A spray head hinges at the foot of a hanging arm on a field robot. This part joins the two and sets the head's height.

Datum: the hinge axis, on the arm's outboard face, z up the arm. The arm is 25.4 mm T-slot taking M6 nuts 16 mm long. At the middle setting it ends at z = 48, and its pivot clamp begins at z = 184. The head must shift 40 mm up or down from there.

An M6 screw holds the hinge journal at the datum. An M4 screw holds a spring pin at z = -22. Both stand outboard, and the head swings 0.5 mm off this part's outboard face, 60° either way. The head's valve reaches inboard through this part's plane, and comes no nearer than 32 mm to the hinge axis as it swings.

A snag puts 50 N sideways on the head at z = -130. Fore-and-aft force stays near 13 N. Fertilizer drips on it. Four a year.

Sliding along the arm's slot gives the height setting without extra parts, so this is a flat strip held by two slot nuts.

The screw holes are at z = 96 and 124. At the lowest setting the arm ends at z = 88, which leaves the lower 16 mm nut just inside. The strip's top at z = 136 stays 8 mm below the pivot clamp at the highest setting.

The snag governs the thickness. At the lower screw it bends the strip by 50 N × 226 mm = 11.3 N m. A section 40 mm wide, less the hole, and 4 mm thick gives 127 MPa. 5052-H32 yields at about 193 MPa and stands up to fertilizer once anodised.

The strip lies edge-on to the travel, where it is stiffest. Its foot is rounded to 30 mm about the hinge, which clears the swinging valve by 2 mm and leaves 5.8 mm of metal below the spring pin's hole. It is laser-cut.

The part in build123d (millimetres):

```python
"""Valve bracket. From the head's hinge, with y up the arm. It lies on the arm's outboard face, edge on to the travel, and slides along it to set the tip's height."""

import math
from build123d import *

M4_CLEAR = 4.5
M6_CLEAR = 6.6
PLATE_CORNER = 3
HINGE_DOWN = 246
BRACKET_T, BRACKET_WIDE, BRACKET_TOP, BRACKET_SCREWS, BRACKET_END_R = 4, 40, 110, (122, 150), 30  # it slides 40 mm either way, to suit the bed
FIXED_PIN_AT = 22
FIXED_PIN = (0, -FIXED_PIN_AT)
SLIDE_HOLES = [(0, HINGE_DOWN - along) for along in BRACKET_SCREWS]

half, top = BRACKET_WIDE / 2, HINGE_DOWN - BRACKET_TOP
low = -math.sqrt(BRACKET_END_R**2 - half**2)
with BuildPart() as bracket:
    with BuildSketch() as outline:
        with BuildLine():
            Polyline((half, low), (half, top), (-half, top), (-half, low))
            ThreePointArc((-half, low), (0, -BRACKET_END_R), (half, low))
        make_face()
        fillet(outline.vertices(), PLATE_CORNER)
    extrude(amount=BRACKET_T)
    with Locations(*SLIDE_HOLES, (0, 0)):
        Hole(M6_CLEAR / 2)
    with Locations(FIXED_PIN):
        Hole(M4_CLEAR / 2)

result = bracket.part
```
